We need the rocking element of a prosthetic ankle, 6,000 a year. The upper body's nose rests on it and a strap clamps the two together. It must let the nose drop the forefoot by 6°, tilt 6° to each side and twist 2°, without free play.

Datum: the centre of the joint. The nose's flat underside lies 3.3 mm above it, parallel to a plane that falls 6.5° toward the toes, and has a recess of 28 × 12 mm, 3 mm deep. The sole plate's curved top lies below: the upright gap is about 5.2 mm at 20 mm behind the datum, 5.7 mm at the datum and 9.2 mm at 20 mm ahead. The plate has a seat of about 34 × 17 mm, 1.2 mm deep. The nose is about 26 mm wide and 40 mm long here. Compression reaches 2.7 kN in walking and 7.5 kN once. Sweat gets in.

One solid rubber block gives in all the directions asked and has nothing to rattle. It is compression moulded, parted just under its top face, where the nose hides the flash.

The block is 41.5 × 24 mm with round ends, so its top offers 872 mm² and walking presses it with 2,670/872 = 3.1 MPa. Its underside follows the plate's curve at the rear. In front, where the gap opens to 9 mm, a tapered foot reaches down into the seat and carries the load there.

It is moulded 0.8 mm higher than the gap, so the strap holds it squeezed and no play appears. A spigot, 28 × 12 mm at its root with 10° of taper, fills the nose's recess and carries shear, so friction alone need not hold the nose in place.

CAD program (CadQuery, mm):

```python
"""Front bearing.

The origin is the centre of the joint. x runs toward the heel along the nose's underside and z is square to it, so z leans 6.5 degrees from upright.
PLATE_TOP, slab and bearing_foot are in the upright frame of the plate, where the centre of the joint lies at PIVOT.
"""

import cadquery as cq

BEARING_PRELOAD = 0.8
PLATE_TOP = [(-175, 15.7), (-160, 15.5), (-145, 15.5), (-130, 15.9), (-110, 17.2), (-96, 18.9), (-82, 21.6), (-70, 25), (-60, 28.1), (-46, 31.4), (-30, 33), (-12, 33.5)]
PLATE_END = 65
PIVOT = (-52.5, 0, 32.4)
BEARING_TILT = 6.5
BEARING_L, BEARING_W, BEARING_T = 41.5, 24, 6.6
BEARING_SPIGOT, BEARING_FOOT, BEARING_SEAT = (28, 12, 3), (35, 18), 1.2
FORGE_R = 2


def slab(profile, lift=0.0):
    """All that lies under a face of the plate, lifted so far."""
    points = [(x, z + lift) for x, z in profile]
    (x0, z0), (x1, z1) = points[:2]
    return (
        cq.Workplane("XZ")
        .spline(points, tangents=[(x1 - x0, z1 - z0), (1, 0)])
        .lineTo(PLATE_END, points[-1][1])
        .lineTo(PLATE_END, -20)
        .lineTo(x0, -20)
        .close()
        .extrude(40, both=True)
    )


def bearing_foot(play=0.0):
    return (
        cq.Workplane("XY", origin=PIVOT)
        .transformed(rotate=(0, -BEARING_TILT, 0))
        .slot2D(BEARING_FOOT[0] + 2 * play, BEARING_FOOT[1] + 2 * play)
        .extrude(-14, taper=10)
        .cut(slab(PLATE_TOP, -BEARING_SEAT))
    )


def bearing_spigot(play=0.0):
    return (
        cq.Workplane("XY")
        .workplane(offset=BEARING_T / 2 - 0.5)
        .slot2D(BEARING_SPIGOT[0] + 2 * play, BEARING_SPIGOT[1] + 2 * play)
        .extrude(BEARING_SPIGOT[2] + 0.5, taper=10)
        .faces(">Z")
        .edges()
        .fillet(FORGE_R)
    )


def to_bearing(body):
    """Bring a body from the upright frame of the plate into that of the bearing."""
    return body.translate((-PIVOT[0], -PIVOT[1], -PIVOT[2])).rotate((0, 0, 0), (0, 1, 0), BEARING_TILT)


bearing = (
    cq.Workplane("XY")
    .workplane(offset=-BEARING_T / 2)
    .slot2D(BEARING_L, BEARING_W)
    .extrude(BEARING_T + BEARING_PRELOAD)
    .faces("<Z")
    .edges()
    .fillet(0.5)
    .cut(to_bearing(slab(PLATE_TOP)))
    .union(bearing_spigot())
    .union(to_bearing(bearing_foot()))
)

result = bearing
```
